Background: a 2,000 mm square turning deck carries foam blocks of up to 384 kg. Parallel members inside its rim hold up the floor boards.

Requirements for one member, measured from its middle:
- It is welded between the inner faces of two steel rims, at −950 and +950 mm.
- Boards lie on top, level with the rims' top faces. A steel bearing ring is welded underneath, level with the rims' undersides. The rims are 50 mm high.
- Members lie 325 mm apart, and short cross pieces butt against their sides at the middle.
- Each carries its strip of the block's weight: 3,770 × 325 / 2,000 = 613 N, spread along it.
- Sag under the block should stay near 1 mm.
- Yearly need: 160.

Boards above and ring below leave exactly 50 mm of height. Square tube of 50 x 50 x 4 in S235 fills it, gives the boards a wide seat and welds straight to the rims.

I check it as if only its ends held it. The moment is 613 × 1.9 / 8 = 146 N m, which is 15 MPa on a modulus of 9,500 mm³. The sag is 5 × 613 × 1,900³ / (384 × 210,000 × 237,500) = 1.1 mm. The ring underneath shortens the span, so the real sag is less.

The tube is sawn square to 1,900 mm. Welding to the rims closes both ends, so a 6.6 mm hole in the middle of the underside vents it. The boards only rest here, so the top needs no holes.

The model, in build123d:

```python
"""Deck joist."""

from build123d import *

RIGHT = (1, 0, 0)
BACK = (0, 1, 0)
UP = (0, 0, 1)
SIDES = (-1, 1)
CUT = Mode.SUBTRACT
TABLE_TUBE = (50, 50, 4)
DECK = 2000


def at(point, z=UP, x=None):
    """A place with its origin at the point and its z and x axes along these ways."""
    z = Vector(z).normalized()
    x = Vector(x) if x is not None else Vector(BACK if abs(z.X) > 0.6 else RIGHT)
    return Plane(point, x_dir=x - z * x.dot(z), z_dir=z).location


def boss(d, length, *points, way=UP, mode=Mode.ADD):
    with Locations(*[at(p, way) for p in points or [(0, 0, 0)]]):
        Cylinder(d / 2, length, align=(Align.CENTER, Align.CENTER, Align.MIN), mode=mode)


def drill(d, depth, points, way=UP):
    boss(d, depth, *points, way=way, mode=CUT)


def shaped(corners, thickness, plane=Plane.XY, radius=0, mode=Mode.ADD):
    with BuildSketch(plane) as outline:
        Polygon(*corners, align=None)
        if radius:
            fillet(outline.vertices(), radius)
    extrude(outline.sketch, thickness, dir=plane.z_dir, mode=mode)


def tube(section, length):
    """A hollow section along x, about the origin."""
    width, height, wall = section
    with BuildSketch(Plane.YZ) as outline:
        RectangleRounded(width, height, 2 * wall)
        RectangleRounded(width - 2 * wall, height - 2 * wall, wall, mode=CUT)
    extrude(outline.sketch, length / 2, both=True)


def mitres(length):
    """Cuts both ends at 45 degrees; the piece is this long on its axis, and shorter toward +y."""
    for end in SIDES:
        shaped([(end * (length / 2 + 60), -60), (end * (length / 2 + 60), 60), (end * (length / 2 - 60), 60)], 200, Plane.XY.offset(-100), mode=CUT)


def table_tube(length, mitred=False):
    """Carriage and deck tube with a vent underneath; a mitred one is this long outside."""
    tube(TABLE_TUBE, length)
    if mitred:
        mitres(length - TABLE_TUBE[0])
    drill(6.6, TABLE_TUBE[2], [(0, 0, -TABLE_TUBE[1] / 2)])


with BuildPart() as p:
    table_tube(DECK - 2 * TABLE_TUBE[0])

result = p.part
```
